This is the front plate of a brush cable panel for a 19-inch cabinet. Sizes are in mm from the middle of its front face.

- Rack: width 482.6, height 43.65. M6 screws sit in columns 465.1 apart, at heights 0 and ±15.875. Posts stand 450 apart; depth is 12 at most.
- Two M3 clinch studs at x ±125, 16.1 up, each need a plain 3.0 hole in metal at least 1 thick. A nut driver 8 mm in diameter reaches them from behind.
- A brush hangs on the back: channel's lower edge 11.6 up, bristles 426 long, tips 15.9 down. They swing both ways wherever a plug passes. Its clamp lies on the back up to 19.5.
- Plugs 11.7 x 14 pass anywhere along 380.
- Cords weighing 30 N rest spread along the opening: sag under 1, jackets unharmed.
- Indoor air, black cabinet.
- 50,000 a year.

Stiffness under the cords decides this part. I use 1.2 mm mild steel, formed in a progressive die, which 50,000 a year pays for, and powder-coated black.

The window is 423 x 27 mm. Bristles lap its ends by 1.5 mm, its top edge hides the channel by 0.95 mm, and its sill lies 0.45 mm under the tips, so they swing free.

Only 5.5 mm remains below the window. The lower flange therefore ends in a 240° curl, which about doubles the band's stiffness over a plain flange of equal depth. The curl's top is level with the sill and has a radius of 2.75 mm, so cords lie on a round surface as well as on the sill, whose edge is brushed.

The upper flange's underside is 4.5 mm above the stud centres, which clears the driver. Its bend begins 0.1 mm above the clamp.

Flanges are 434 mm long and pass between the posts. V reliefs, 2.8 mm deep, free their bends from the flat ears. Slots of 12.5 x 8 mm give the M6 screws play.

CAD program (CadQuery, mm):

```python
"""Panel. Origin: middle of the front face."""

import cadquery as cq
from math import cos, radians, sin, tan

WIDTH, HEIGHT, DEPTH = 482.6, 43.65, 10.8  # IEC 60297, 1U: the height is the pitch of 44.45 less 0.8
SHEET, BEND_R = 1.2, 1.0
EAR_R = 3
SLOT_COLUMNS, SLOT_PITCH = 465.1, 15.875  # IEC 60297 rail holes, for M6 screws
SLOT_L, SLOT_W = 12.5, 8
FLANGE_L, FLANGE_R = 434, 3  # passes between posts 450 apart
RELIEF_DEPTH, RELIEF_R, RELIEF_ANGLE = 2.8, 0.8, 35  # a V with a round root, whose flank slopes toward the ear
WINDOW_L, WINDOW_H, WINDOW_R = 423, 27, 0.6
LOWER_BAND = 5.5
CURL_R, CURL_ANGLE = LOWER_BAND / 2, 240  # the lower flange ends in a round rest for the cords, level with the sill
STUD_PITCH, STUD_DROP = 250, 5.7  # leaves room for a nut driver under the flange
STUD_D = 3
WINDOW_Z = LOWER_BAND + (WINDOW_H - HEIGHT) / 2
STUD_Z = HEIGHT / 2 - STUD_DROP
RELIEF_TIP = RELIEF_DEPTH - RELIEF_R + RELIEF_R / tan(radians(RELIEF_ANGLE / 2))  # depth of the V before it is rounded
RELIEF_W = RELIEF_TIP * tan(radians(RELIEF_ANGLE))

edge, end = HEIGHT / 2, FLANGE_L / 2
curl = DEPTH - CURL_R
bend = BEND_R + SHEET  # outer radius


def curl_point(radius, angle):
    """Point on the curl, at an angle from the end of the lower flange."""
    a = radians(angle - 90)
    return curl + radius * cos(a), CURL_R - edge + radius * sin(a)


# Face, flanges and curl
panel = (
    cq.Workplane("YZ")
    .moveTo(DEPTH, edge)
    .lineTo(bend, edge)
    .tangentArcPoint((0, edge - bend), relative=False)
    .lineTo(0, bend - edge)
    .tangentArcPoint((bend, -edge), relative=False)
    .lineTo(curl, -edge)
    .threePointArc(curl_point(CURL_R, CURL_ANGLE / 2), curl_point(CURL_R, CURL_ANGLE))
    .lineTo(*curl_point(CURL_R - SHEET, CURL_ANGLE))
    .threePointArc(curl_point(CURL_R - SHEET, CURL_ANGLE / 2), (curl, SHEET - edge))
    .lineTo(bend, SHEET - edge)
    .tangentArcPoint((SHEET, bend - edge), relative=False)
    .lineTo(SHEET, edge - bend)
    .tangentArcPoint((bend, edge - SHEET), relative=False)
    .lineTo(DEPTH, edge - SHEET)
    .close()
    .extrude(end, both=True)
    .edges("|Z")
    .edges(">Z")
    .fillet(FLANGE_R)
)

# Ears
ears = (
    cq.Workplane("XZ")
    .rect(WIDTH, HEIGHT)
    .extrude(-SHEET)
    .edges("|Y")
    .fillet(EAR_R)
    .cut(cq.Workplane("XZ").rect(FLANGE_L, HEIGHT).extrude(-SHEET))
    .cut(
        cq.Workplane("XZ")
        .rarray(SLOT_COLUMNS, SLOT_PITCH, 2, 3)
        .slot2D(SLOT_L, SLOT_W)
        .extrude(-SHEET)
    )
)
panel = panel.union(ears)

# Bend reliefs and window
reliefs = (
    cq.Workplane("XZ")
    .polyline([(end, edge), (end, edge - RELIEF_TIP), (end + RELIEF_W, edge)])
    .close()
    .extrude(-SHEET)
    .edges("|Y")
    .edges("<Z")
    .fillet(RELIEF_R)
    .mirror("XY", union=True)
    .mirror("YZ", union=True)
)
window = (
    cq.Workplane("XZ")
    .center(0, WINDOW_Z)
    .rect(WINDOW_L, WINDOW_H)
    .extrude(-SHEET)
    .edges("|Y")
    .fillet(WINDOW_R)
)
panel = panel.cut(reliefs).cut(window)

# Holes for the studs
panel = (
    panel.copyWorkplane(cq.Workplane("XZ"))
    .pushPoints([(-STUD_PITCH / 2, STUD_Z), (STUD_PITCH / 2, STUD_Z)])
    .hole(STUD_D, SHEET)
)

result = panel
```
